- Four of these hang under the deck of a robot's carton clamp, two to each clamping zone. Each carries a guide rail, half a fixed jaw and half a cylinder's mountings.
- Datum: the middle of the beam's length.
- Deck above: M8 screws from the top at ±228 and ±180 mm on outer beams, ±228 and ±120 on inner ones.
- Below: a rail 23 mm wide from −350 to −10, with M6 screws every 60 mm from −330; the fixed jaw's head on four M6 at ±12 across, 102 and 174 along; cylinder feet on M6 at 18 and 280.
- Load: 205 N m of tilt from the clamp and 120 N of carton weight, with the carriage as far out as −288.
- It hangs on a robot arm, so grams count.
- 1,600 a year.

Everything bolts to the top or the underside, so a plain bar is enough: 6061-T6 flat, 40 × 25 mm, sawn to 700 and drilled on the mill. The length takes the rail right to one end.

The carriage's outermost place lies 60 mm beyond the last deck screw. There the bar carries 205 + 120 × 0.06 = 212 N m. Across an 8 mm hole the section modulus is 32 × 25² / 6 = 3,333 mm³, so the stress is 64 MPa, about a quarter of the yield strength.

Outer and inner beams differ only in their deck screws. I tap all six M8 holes in every beam and leave two empty, which makes one part number of the four. These go right through; the M6 threads underneath are 15 mm deep and leave the top face closed.

CAD program (FreeCAD, mm):

```python
"""Gripper beam: y runs along it from the middle of its length; z = 0 is the face of the robot's tool flange, 76 above the beam's top."""

import math
import FreeCAD as App
import Part
from FreeCAD import Vector

PITCH = {3: 0.5, 4: 0.7, 5: 0.8, 6: 1, 8: 1.25, 10: 1.5, 12: 1.75, 16: 2, 20: 2.5, 24: 3}
TAP_DRILL = {3: 2.5, 4: 3.3, 5: 4.2, 6: 5, 8: 6.8, 10: 8.5, 12: 10.2, 16: 14, 20: 17.5, 24: 21}
ADAPTER_H = 60
DECK_T = 16
BEAM_W = 40
BEAM_H = 25
BEAM_HALF = 350
BEAM_SCREWS = (-228, -180, -120, 120, 180, 228)
RAIL_PITCH = 60
FIXED_JAW_Y = 183
HEAD_L = 90
CYLINDER_Y = -4
CYLINDER_L = 306
CYLINDER_FOOT_T, CYLINDER_FOOT_FOLD = 4, [(0, 2), (36, 2), (36, 98)]
Z = Vector(0, 0, 1)


def cut_room(at, d, depth, through=False):
    """The room of a tapped hole with its mouth at a point on the underside."""
    thread = Part.makeCylinder(d / 2, depth, at, Z)
    if through:
        return thread
    core = TAP_DRILL[d] / 2
    runout = 3 * PITCH[d]
    drill = Part.makeCylinder(core, runout, at + Z * depth, Z)
    tip = Part.makeCone(core, 0, core * math.tan(math.radians(31)), at + Z * (depth + runout), Z)
    return thread.multiFuse([drill, tip])


def cuts(points, d, depth, through=False):
    return [cut_room(Vector(*p), d, depth, through) for p in points]


SIDES = (1, -1)
DECK_TOP = -ADAPTER_H
BEAM_TOP = DECK_TOP - DECK_T
BEAM_Z = BEAM_TOP - BEAM_H
RAIL_HOLES = [20 + RAIL_PITCH * k for k in range(6)]
FIXED_HEAD_SCREWS = [(s * 12, t * 36) for s in SIDES for t in SIDES]
FOOT_SCREW = 12  # from the edge of a cylinder foot's flange
FOOT_REACH = CYLINDER_FOOT_FOLD[1][0] - CYLINDER_FOOT_T / 2
BEAM_CUTS = {
    "deck screws": cuts([(0, y, BEAM_Z) for y in BEAM_SCREWS], 8, BEAM_H, True),
    "rail screws": cuts([(0, y - BEAM_HALF, BEAM_Z) for y in RAIL_HOLES], 6, 15),
    "head screws": cuts([(x, FIXED_JAW_Y - HEAD_L / 2 + y, BEAM_Z) for x, y in FIXED_HEAD_SCREWS], 6, 15),
    "foot screws": cuts([(0, CYLINDER_Y + y, BEAM_Z) for y in (FOOT_REACH - FOOT_SCREW, CYLINDER_L - FOOT_REACH + FOOT_SCREW)], 6, 15),
}

beam = Part.makeBox(BEAM_W, 2 * BEAM_HALF, BEAM_H, Vector(-BEAM_W / 2, -BEAM_HALF, BEAM_Z))

result = beam.cut([c for group in BEAM_CUTS.values() for c in group])
Part.show(result)
```
